This part holds the right side of the camera on a small FPV aircraft; a mirrored one holds the left. It mounts on a round post, 4 mm across and 25 mm long between two plates, and should slide on from the top before the upper plate closes it in.

Measure from the post's foot. The camera's tilt axis is 10 mm ahead and 12 mm up, and its side face is 4.7 mm inboard. The camera is 14 mm wide and 16 high, with its back 3 mm behind the axis and an M2 thread 3.3 mm deep in the side. A board 12 mm wide sits behind it. The pilot sets the tilt by hand between level and 35° up, and it must stay there in flight and stop at both ends. The camera weighs only 2.5 g. Expect knocks. 150 a year.

A 2.5 g camera needs friction more than strength. One M2 screw clamps it to a plate 2.2 mm thick, and a rubber washer in a 0.4 mm deep seat keeps the pressure on.

I print the cheek upright in PA12, so its sleeve comes out round. The sleeve is 24 mm high, nearly the whole gap, so the plates trap it. Nylon barely stretches, so the sleeve has a 0.8 mm slit and touches the post only at two 3.9 mm rings; the rest is bored 4.4. That is 0.1 mm of grip, less than printed nylon varies, so I gauge each ring to between 3.75 and 3.96 mm; a ring over 4 mm would let the cheek rattle. A web joins sleeve and plate.

Behind the camera a pad stands 0.7 mm inward. Its two flanks meet the camera's back at 0 and 35°, and it stays 0.3 mm clear of the 12 mm board. Two slots lighten the plate, and its curved rim is chamfered.

CAD program (FreeCAD, mm):

```python
"""Right cheek. The post's foot is at (-24.5, 11.7, 0); ahead is -x, inboard is -y and up is +z."""

import math
import FreeCAD as App
import Part
from FreeCAD import Vector

M2_CLEAR = 2.2
SOFT_WASHER_T = 0.4  # 0.5 of rubber, squeezed by a fifth
POST_X = 24.5
FRONT_POST_Y = 11.7
FRONT_POSTS = [(-POST_X, -FRONT_POST_Y), (-POST_X, FRONT_POST_Y)]
SLEEVE_D, LEAD_IN = 6.5, 0.3
SLEEVE_BORE, SLEEVE_GRIP, GRIP_LAND, GRIP_INSET = 4.4, 3.9, 1.0, 1.2
SLIT_W = 0.8  # nylon barely stretches, so the sleeve is slit and springs open
CAMERA_W = 14.0
CAMERA_BACK = 3.0
PIVOT_X = -34.5
PIVOT_H = 12.0
TILT_RANGE = (0, 35)
CHEEK_T, CHEEK_H, CHEEK_EDGE = 2.2, 24.0, 0.5
WASHER_SEAT_D = 5.4
STOP_T, STOP_REACH = 0.7, 6.0  # the pad behind the camera that ends its tilt
CHEEK_RIM = [(-POST_X, 21.8), (-31.5, 23.8), (-38.0, 21.9), (-42.3, 17.5), (-43.6, 12.5), (-42.0, 7.3), (-38.0, 3.4), (-33.0, 0.9), (-29.0, 0.0)]
CHEEK_SLOTS = [((-36.3, 18.6), (-30.7, 20.1), 3.6), ((-37.6, 7.1), (-32.0, 4.4), 3.2)]
CHEEK_HOLES = [((PIVOT_X, PIVOT_H), M2_CLEAR), ((-31.2, 13.0), 1.6), ((-40.0, 14.0), 3.6)]


def polar(radius, angle):
    return radius * math.cos(math.radians(angle)), radius * math.sin(math.radians(angle))


def polygon(points):
    return Part.Face(Part.makePolygon(points + points[:1]))


def ringed_bore(d, grip, start, end, rings):
    """A bore that narrows to a gripping ring at each of the heights; the rings' flanks are their lead-ins."""
    land, foot = GRIP_LAND / 2, (GRIP_LAND + d - grip) / 2
    wall = [point for z in rings for point in ((d / 2, z - foot), (grip / 2, z - land), (grip / 2, z + land), (d / 2, z + foot))]
    profile = [(0, start), (d / 2, start), *wall, (d / 2, end), (0, end)]
    return polygon([Vector(r, 0, z) for r, z in profile]).revolve(Vector(0, 0, 0), Vector(0, 0, 1), 360)


def sleeve_bore(height):
    """With its slit toward +x."""
    rings = ringed_bore(SLEEVE_BORE, SLEEVE_GRIP, 0, height, (GRIP_INSET, height - GRIP_INSET))
    slit = Part.makeBox(SLEEVE_D / 2 + LEAD_IN, SLIT_W, height, Vector(0, -SLIT_W / 2, 0))
    return rings.fuse(slit)


inner, post, bore = CAMERA_W / 2, FRONT_POSTS[1], sleeve_bore(CHEEK_H)
outward = Vector(0, 1, 0)


def on_face(x, z):
    return Vector(x, inner, z)


def slot(a, b, width):
    a, b = on_face(*a), on_face(*b)
    along = (b - a).normalize() * (width / 2)
    side = Vector(-along.z, 0, along.x)
    outline = Part.Wire([
        Part.LineSegment(a + side, b + side).toShape(),
        Part.Arc(b + side, b + along, b - side).toShape(),
        Part.LineSegment(b - side, a - side).toShape(),
        Part.Arc(a - side, a - along, a + side).toShape(),
    ])
    return Part.Face(outline).extrude(outward * CHEEK_T)


rim = [on_face(*point) for point in CHEEK_RIM]
curve = Part.BSplineCurve()
curve.interpolate(rim)
corner = on_face(-POST_X, 0)
outline = Part.Wire([
    curve.toShape(),
    Part.LineSegment(rim[-1], corner).toShape(),
    Part.LineSegment(corner, rim[0]).toShape(),
])
cheek = Part.Face(outline).extrude(outward * CHEEK_T)
cheek = cheek.makeChamfer(CHEEK_EDGE, [e for e in cheek.Edges if isinstance(e.Curve, Part.BSplineCurve)])
for a, b, width in CHEEK_SLOTS:
    cheek = cheek.cut(slot(a, b, width))


# the camera's back lands on the two flanks of this pad
def back(tilt, up):
    c, s = polar(1, tilt)
    return on_face(PIVOT_X + CAMERA_BACK * c + up * s, PIVOT_H - CAMERA_BACK * s + up * c)


low, high = back(TILT_RANGE[0], -STOP_REACH), back(TILT_RANGE[1], STOP_REACH)
pad = polygon([
    low,
    on_face(high.x + 1.5, low.z),
    high + Vector(1.5, 0, 0),
    high,
    back(TILT_RANGE[1], STOP_REACH / 2),
    back(TILT_RANGE[0], -STOP_REACH / 2),
]).extrude(outward * -STOP_T)
cheek = cheek.fuse(pad).removeSplitter()

for (x, z), d in CHEEK_HOLES:
    cheek = cheek.cut(Part.makeCylinder(d / 2, 2 * CHEEK_T, Vector(x, inner - CHEEK_T, z), outward))

# the washer's seat
seat = Vector(PIVOT_X, inner + CHEEK_T - SOFT_WASHER_T, PIVOT_H)
cheek = cheek.cut(Part.makeCylinder(WASHER_SEAT_D / 2, SOFT_WASHER_T, seat, outward))

# the web that carries the sleeve
lean = polar(SLEEVE_D / 2 - 0.1, -30)
web = polygon([
    Vector(-POST_X - SLEEVE_D / 2 + 0.1, inner, 0),
    Vector(-POST_X + 0.8, inner, 0),
    Vector(post[0] + lean[0], post[1] + lean[1], 0),
    Vector(post[0], post[1], 0),
    Vector(-POST_X - SLEEVE_D / 2 + 0.1, post[1], 0),
]).extrude(Vector(0, 0, CHEEK_RIM[0][1]))
cheek = cheek.fuse(web).removeSplitter()

foot = Vector(post[0], post[1], 0)
cheek = cheek.fuse(Part.makeCylinder(SLEEVE_D / 2, CHEEK_H, foot)).removeSplitter()
cheek = cheek.cut(bore.translated(foot))

result = cheek.removeSplitter()
Part.show(result)
```
